- Job: corner upright of a printing machine's welded cabinet. One shape serves all four corners; 80 a year.
- Datum: the leg's lower end, on its axis.
- Below: a 40 × 40 mm foot plate.
- Above: the worktop's underside at 818 mm.
- On the two inner faces: 40 mm wide frame rails, with centres at 20 and 805.5 mm, and one more at 675 mm on the side of the cabinet.
- On the two outer faces: flat cover panels held by M6 screws at 60, 405 and 750 mm, each 10 mm from the axis towards the middle of the cabinet. The panels come off for service.
- Load: half of a 350 kg machine when it rocks on two feet, about 1.7 kN.
- Indoor room, occasional solvent wipes.

The leg must join rails on two sides and hold removable panels on the other two. A square hollow section does both: 40 × 40 × 3 mm S235 tube, sawn to 818 mm and welded. It matches the 40 mm rails, so the faces finish flush.

Load does not set the wall: 1,700 N on about 425 mm² is only 4 MPa. The 3 mm wall gives the weld and the panels' rivet nuts enough metal.

A tapped 3 mm wall would hold only three turns of M6, so each panel screw gets a rivet nut in a 9 mm hole. There are six holes, three in each outer face. At 10 mm from the axis a hole's edge reaches 14.5 mm, just inside the flat, which ends at 15 mm where the corner radius of 5 mm begins.

With the same pattern on two adjoining faces, the leg fits every corner by turning it 90°. It is powder-coated after welding.

The model, in CadQuery:

```python
"""Leg."""

import cadquery as cq

DECK_Z = 900
DECK_T = 2
TUBE = 40
TUBE_WALL = 3
TUBE_R = 5
FRAME_Z = 80
RIVET_NUT_D = 9
PANEL_SCREW_Z = (140, 485, 830)
PANEL_SCREW_IN = 10


def box_tube(length, u=TUBE, v=TUBE, wall=TUBE_WALL, r=TUBE_R):
    outer = cq.Workplane("XY").rect(u, v).extrude(length).edges("|Z").fillet(r)
    inner = (
        cq.Workplane("XY")
        .rect(u - 2 * wall, v - 2 * wall)
        .extrude(length)
        .edges("|Z")
        .fillet(r - wall)
    )
    return outer.cut(inner)


screws = [(PANEL_SCREW_IN, z - FRAME_Z) for z in PANEL_SCREW_Z]

result = (
    box_tube(DECK_Z - DECK_T - FRAME_Z)
    .cut(cq.Workplane("YZ").pushPoints(screws).circle(RIVET_NUT_D / 2).extrude(-TUBE / 2))
    .cut(cq.Workplane("XZ").pushPoints(screws).circle(RIVET_NUT_D / 2).extrude(TUBE / 2))
)
```
